On a reach truck, hoses and cables follow the moving mast in a plastic energy chain. Its lower run lies on the mast carriage's steel floor and must not wander sideways. One of these stands on each side of it.

Datum: the front edge of the clamp that holds the chain's end on that floor.
- The chain is 108 mm wide, and its centreline lies 18 above the floor.
- As the mast moves, the lower run on the floor grows and shrinks between 5 and 305 from the datum. Beyond that the chain curves upward.
- Sideways push: up to 100 N.
- The chain must come down between the pair without catching.
- The floor is 20 mm plate and can be welded to.
- Dry, some dust. 300 a year.

Two low walls are all that the chain needs. Each is a piece of 40 x 5 flat bar in S235, sawn to 345 mm and welded on edge. Standard bar saves any cutting but the length.

At 40 high, the wall stands 22 above the chain's centreline, so the chain can't climb over it. It starts 5 mm past the clamp and ends at 350, which is 45 past the longest lower run; the chain is therefore already between the walls where it comes down. Set with 116 between them, the pair leaves 4 mm on each side of the chain.

A push of 100 N at the top edge, shared by 100 mm of bar, gives 4,000/417 = 10 MPa at the weld.

CAD program (CadQuery, mm):

```python
"""Chain guide. Two of them are the trough of the energy chain's lower run.

y runs along the chain: the datum, the clamp's front edge, is at y = 315, and the floor's top is at z = 95. x = 0 is the middle of the bar's thickness.
"""

import cadquery as cq

BASE_TOP = 95
LOOP_RUN = 315
LOOP_END = 305

result = (
    cq.Workplane("XY", origin=(0, LOOP_END + 15, BASE_TOP))
    .box(5, LOOP_RUN + 30, 40, centered=(True, False, False))
)
```
